- Lower half of an open ball that guards a small indoor quadcopter. It stands on the floor and lets a 62 x 32 x 32 mm battery in from below.
- Datum: the ball's centre, in the joint plane. The upper half is a dome of 110 mm outside and 108.5 mm inside radius.
- Four corner brackets put a 1 mm flange in the joint, 0.5 mm each side of the plane. Their rims, of 108.2 mm radius, reach 3.5 mm below the plane and stop 28.2 mm either side of the x and y axes.
- Eight 1.7 mm tapping screws come from above at 113 mm radius, 22 degrees each side of those axes, and end 3 mm below the plane in a 1.4 mm point. Bracket and upper half have 3.9 mm holes round these screws, up to 2 mm above the plane.
- A badge plate has four hooks, a quarter turn apart, round the -x axis: legs 30.8 to 32.3 mm out, barbs to 33.7 mm, 4.6 mm wide, locked by a 17.5 degree twist, clockwise seen from outside.
- Landing load 50 N; frequent knocks.
- 5,000 a year; low mass.

Knocks, low mass and 5,000 a year point to a moulded lattice in glass-filled nylon, with a 1.5 mm wall. The dome is cut flat 93 mm below the centre. That leaves a standing ring 117 mm across outside, with a 98 mm opening for the battery and a hand.

Windows near the pole draw with the main mould. Those on the flanks face sideways, so four slides form them, and their walls lean wherever the steel must pass.

Each screw gets a 3 mm thick tab outside the wall. A 3.5 mm spigot rises 2.3 mm from it through the bracket into the upper half. It locates all three pieces and lengthens the thread: with a 1.35 mm pilot hole, the screw has 3.4 mm of full thread, twice its diameter.

Each 56 mm port has two keyholes in this half. One has a 0.4 mm pip that keeps the badge from turning back. The pattern repeats at all four ports.

CAD program (build123d, mm):

```python
"""Lower shell, drawn upside down: the origin is the ball's centre, and +z points to the floor."""

import functools
import math
from build123d import *

BALL_R = 110
WALL = 1.5
INNER_R = BALL_R - WALL
MID_R = BALL_R - WALL / 2
CENTRE_Z = 93  # the lower shell is cut flat this far below the centre
SEAM = 1  # the brackets' flanges lie between the shells
TOP_OPENING_D, TOP_Z = 49, 107
PORT_D = 56
BASE_OPENING_D = 98
BASE_SLOTS, BASE_SLOT_R, BASE_SLOT_W, BASE_SLOT_SWEEP = 16, 53.5, 2.6, 17
RIB_LEAN = 7  # least draft of a rib's flank, degrees
RIB_ROUND = 0.4  # how far the rounded edge of a rib falls back
WINDOW_CORNER = 1.8
PETAL = [(27, 66), (15.5, 62.5), (6.5, 51.5), (3, 41), (2, 33), (3.5, 29), (8, 28), (21, 32.5), (35, 40.5), (45, 48), (51, 54), (51, 59.5), (40.5, 64.5)]
UPRIGHT_OVAL = [(0, 64), (11.5, 66), (20.5, 73), (24.5, 88.5), (23, 105.5), (18.5, 121), (10, 130), (0, 133)]  # one half
LARGE_OVAL = [(27, 109.5), (29.5, 90), (37, 73.5), (53, 66.5), (68.5, 71.5), (80.5, 85.5), (85, 103.5), (79, 121.5), (63.5, 136.5), (47, 142), (32, 133.5)]
FLAT_OVAL = [(82, 146), (70, 151.5), (61, 153.5), (56.5, 151), (59.5, 146), (70, 136.5), (82, 124.5), (94, 114.5), (103, 110), (108.5, 112), (110, 118), (105, 127), (95, 137)]
POLE_TRIANGLE = [(0, 43, 0.3), (6.5, 60.5, 0), (-6.5, 60.5, 0.3)]
LONG_TRIANGLE = [(13, 25.5, 1.3), (25.5, 13, 1.2), (42, 42, 1.2)]
DROP = [(54.5, 61.5, -1.2), (61.5, 54.5, 0), (67, 67, 0)]
SHOULDER_TRIANGLE = [(22.5, 69, 0.3), (35, 69.5, 0.5), (28, 83.5, 0.4)]
PORT_TRIANGLE = [(9, 135, 1.5), (23.5, 118.5, 0.6), (27, 137.5, 0)]
KITE = [(84.5, 84.5, 2.3), (116, 87.5, 0), (106, 100, 0), (100, 106, 0), (87.5, 116, 2.3)]
SLIVER = [(53, 56.5, -0.5), (47.5, 63, -2.5), (11, 64, 3.8), (45.5, 48, 0)]  # what the flat base leaves of a petal
KEYHOLE_R = (30.6, 32.6, 34)  # inner edge, outer edge of the neck, outer edge of the mouth
KEYHOLE_FROM, KEYHOLE_MOUTH, KEYHOLE_TO, KEYHOLE_LEAN = 25, 41, 55, 17
PIP_AT, PIP_D, PIP_HIGH = 36.5, 3, 0.4  # detent in the necks of two opposite keyholes
TAB_ANGLE = 22  # each side of a port
TAB_CIRCLE_R = 113
TAB_R, TAB_T, TAB_FLARE = 3.2, 3, 28
TAB_CLEAR_D, TAB_PILOT_D = 2.1, 1.35  # in the upper and the lower shell
SPIGOT_D, SPIGOT_H, SPIGOT_PLAY, SPIGOT_TAPER = 3.5, 2.3, 0.2, 0.1
SPIGOT_HOLE_D = SPIGOT_D + 2 * SPIGOT_PLAY
CHAMFER = 0.3  # lead-in of the spigots' holes
LEAD_IN = 0.4


def polar(radius, angle):
    return radius * math.cos(math.radians(angle)), radius * math.sin(math.radians(angle))


def ball_height(radius, off_axis):
    return math.sqrt(radius**2 - off_axis**2)


def on_ball(point):
    """The direction from the ball's centre to a point of the dome's development."""
    way = Vector(point)
    return way.normalized() * math.sin(way.length / MID_R) + Vector(0, 0, math.cos(way.length / MID_R))


def smooth(points):
    """A closed curve through the points: the middle one of three laps, which has no kink where it closes."""
    return Edge.make_spline([Vector(p) for p in points * 3 + points[:1]]).trim(1 / 3, 2 / 3)


def cornered(corners):
    """An outline of arcs, anticlockwise from corner to corner, with its corners rounded."""
    sides = []
    for (*start, hollow), (*end, _) in zip(corners, corners[1:] + corners[:1]):
        a, b = Vector(start), Vector(end)
        sides.append(Edge.make_three_point_arc(a, (a + b) / 2 + Vector(0, 0, hollow).cross((b - a).normalized()), b) if hollow else Edge.make_line(a, b))
    outline = Face(Wire(sides))
    return outline.fillet_2d(WINDOW_CORNER, outline.vertices()).outer_wire()


def window(outline, pull, stations=56):
    """The cutter of one window: square to the wall with a rounded mouth, and leaning further wherever the mould's steel needs it to draw."""
    ups = [on_ball(outline.position_at((k + 0.4) / stations)) for k in range(stations)]
    middle = sum(ups, Vector()).normalized()
    if (ups[0] - middle).cross(ups[1] - middle).dot(middle) < 0:
        ups.reverse()
    flanks = []
    for k, up in enumerate(ups):
        out = (ups[(k + 1) % stations] - ups[k - 1]).cross(up).normalized()
        drift = pull / pull.dot(up) - up
        share = (1 + math.tanh(2.5 * out.dot(drift.normalized()))) / 2
        flanks.append((up, out, out * math.tan(math.radians(RIB_LEAN)) + drift * share))
    levels = [(-0.6 * WALL, 0), (-0.2 * WALL, 0), (0.2 * WALL, 0.2 * RIB_ROUND), (0.6 * WALL, 1.5 * RIB_ROUND)]
    curves = [Edge.make_spline([up * (MID_R + h) + slope * h + out * flare for up, out, slope in flanks], periodic=True, parameters=list(range(stations + 1))) for h, flare in levels]
    rings = [Wire([curve.trim(k / 5, (k + 1) / 5) for k in range(5)]) for curve in curves]
    skins = [Shell.make_loft(rings), Shell.make_loft([Vertex(middle * BALL_R / 2), rings[0]]), Shell.make_loft([rings[-1], Vertex(middle * BALL_R * 1.3)])]
    return Solid(Shell([face for skin in skins for face in skin.faces()]))


def crown_windows(lower):
    """The cutters near the pole, in the eighth between +y and the diagonal. The mould's cavity forms them."""
    outlines = [cornered(SLIVER)] if lower else [smooth(PETAL), cornered(POLE_TRIANGLE), cornered(LONG_TRIANGLE)]
    return [window(outline, Vector(0, 0, 1)) for outline in outlines + [cornered(DROP), cornered(SHOULDER_TRIANGLE)]]


@functools.cache
def flank_windows():
    """The cutters lower down, which a slide forms; the upright oval comes first."""
    upright = smooth(UPRIGHT_OVAL + [(-x, y) for x, y in UPRIGHT_OVAL[-2:0:-1]])
    return [window(outline, Vector(0, 1, 0)) for outline in (upright, smooth(LARGE_OVAL), smooth(FLAT_OVAL), cornered(PORT_TRIANGLE), cornered(KITE))]


def port_cutter():
    return Solid.make_cone(PORT_D / 2, PORT_D / 2 + 0.2, 5 * WALL, Plane.ZX.offset(ball_height(INNER_R, PORT_D / 2) - 1))


def opening_cutter(lower):
    flat, radius = (CENTRE_Z, BASE_OPENING_D / 2) if lower else (TOP_Z, TOP_OPENING_D / 2)
    return Solid.make_cone(radius + 0.2, radius - 0.1, 3 * WALL, Plane.XY.offset(flat - 2 * WALL))


def base_slots():
    with BuildPart() as slots:
        with BuildSketch(Plane.XY.offset(CENTRE_Z)):
            with PolarLocations(0, BASE_SLOTS):
                SlotArc(Edge.make_circle(BASE_SLOT_R, start_angle=-BASE_SLOT_SWEEP / 2, end_angle=BASE_SLOT_SWEEP / 2), BASE_SLOT_W)
        extrude(amount=WALL + 1, both=True)
    return slots.solids()


def keyhole(pip):
    """The cutter of one keyhole, round a port on the z axis. Its outer flank leans, so as to stand square to the wall."""
    inner, neck, mouth = KEYHOLE_R
    low, lean = ball_height(INNER_R, mouth) - 0.5, math.tan(math.radians(KEYHOLE_LEAN))
    with BuildPart() as part:
        for outer, start, end in ((neck, KEYHOLE_FROM, KEYHOLE_MOUTH), (mouth, KEYHOLE_MOUTH, KEYHOLE_TO)):
            flank = lambda z: (outer + (z - ball_height(INNER_R, outer)) * lean, z)
            with BuildSketch(Plane.XZ.rotated((0, 0, start))):
                Polygon((inner, low), flank(low), flank(low + 3 * WALL), (inner, low + 3 * WALL), align=None)
            revolve(axis=Axis.Z, revolution_arc=end - start)
        if pip:
            with Locations(polar(inner + PIP_HIGH - PIP_D / 2, PIP_AT)):
                Cylinder(PIP_D / 2, 3 * BALL_R, mode=Mode.SUBTRACT)
    return part.solid()


def tab_outline(root):
    """A screw tab on the x axis: a round nose whose flanks flare back to the radius root."""
    nose = Vector(TAB_CIRCLE_R, 0) + Vector(polar(TAB_R, 90 - TAB_FLARE))
    half = nose.Y + (nose.X - root) * math.tan(math.radians(TAB_FLARE))
    with BuildSketch() as sketch:
        with BuildLine():
            Polyline((nose.X, nose.Y), (root, half), (root, -half), (nose.X, -nose.Y))
            ThreePointArc((nose.X, -nose.Y), (TAB_CIRCLE_R + TAB_R, 0), (nose.X, nose.Y))
        make_face()
    return sketch.sketch


def turned(*outline):
    """A solid about z, through the points (radius, z) from one end to the other."""
    with BuildPart() as part:
        with BuildSketch(Plane.XZ):
            Polygon((0, outline[0][1]), *outline, (0, outline[-1][1]), align=None)
        revolve(axis=Axis.Z)
    return part.solid()


def spigot():
    """It reaches across the seam, from a tab of the lower shell at the origin."""
    nose, tip = SPIGOT_D / 2 - SPIGOT_TAPER, SEAM / 2 - SPIGOT_H
    return turned((nose - LEAD_IN, tip), (nose, tip + LEAD_IN), (SPIGOT_D / 2, SEAM / 2))


def spigot_seat():
    """The cutter of its recess in the upper shell."""
    mouth, face = SPIGOT_HOLE_D / 2, SEAM / 2
    return turned((mouth + CHAMFER, face), (mouth, face + CHAMFER), (mouth - SPIGOT_TAPER, SPIGOT_H - face + SPIGOT_PLAY))


def dome_section(radius, flat):
    """Half the section of a solid dome that stands on the seam and is cut off at the height flat."""
    with BuildSketch() as sketch:
        Circle(radius)
        with Locations((0, SEAM / 2)):
            Rectangle(radius + 1, flat - SEAM / 2, align=(Align.MIN, Align.MIN), mode=Mode.INTERSECT)
    return sketch.sketch


def shell_eighth(lower):
    """One eighth of a shell, between +y and the diagonal, with the pole toward +z."""
    flat, diagonal = CENTRE_Z if lower else TOP_Z, Plane.XZ.rotated((0, 0, 45))
    wall, tab = dome_section(BALL_R, flat) - dome_section(INNER_R, flat - WALL), tab_outline(INNER_R + 0.5)
    openings, windows = [opening_cutter(lower), port_cutter(), *(base_slots() if lower else [])], crown_windows(lower) + flank_windows()
    with BuildPart() as part:
        revolve(diagonal * wall, Axis.Z, 45)
        add(openings, mode=Mode.SUBTRACT)
        extrude(Plane.XY.offset(SEAM / 2) * tab.rotate(Axis.Z, 90 - TAB_ANGLE), amount=TAB_T, dir=(0, 0, 1))
        with Locations(polar(TAB_CIRCLE_R, 90 - TAB_ANGLE)):
            add(spigot() if lower else spigot_seat(), mode=Mode.ADD if lower else Mode.SUBTRACT)
            Cylinder((TAB_PILOT_D if lower else TAB_CLEAR_D) / 2, 4 * TAB_T, mode=Mode.SUBTRACT)
        add(windows, mode=Mode.SUBTRACT)
    return part.solid()


def keyhole_cutters():
    """The two keyholes above the port at +y."""
    plane = Plane(origin=(0, 0, 0), x_dir=(-1, 0, 0), z_dir=(0, 1, 0))
    return [plane * keyhole(pip=True), plane * keyhole(pip=False).rotate(Axis.Z, 90)]


lower = True

eighth, keyholes = shell_eighth(lower), keyhole_cutters()
halves = [eighth - keyholes[1], eighth.mirror(Plane.YZ) - keyholes[0]]
on_mirror = lambda face: face.geom_type == GeomType.PLANE and abs(face.normal_at().Z) + abs(face.normal_at().dot(face.center())) < 0.01
skin = [face for half in halves for face in half.faces() if not on_mirror(face)]

result = Solid(Shell([face.rotate(Axis.Z, quarter) for quarter in (0, 90, 180, 270) for face in skin]))
```
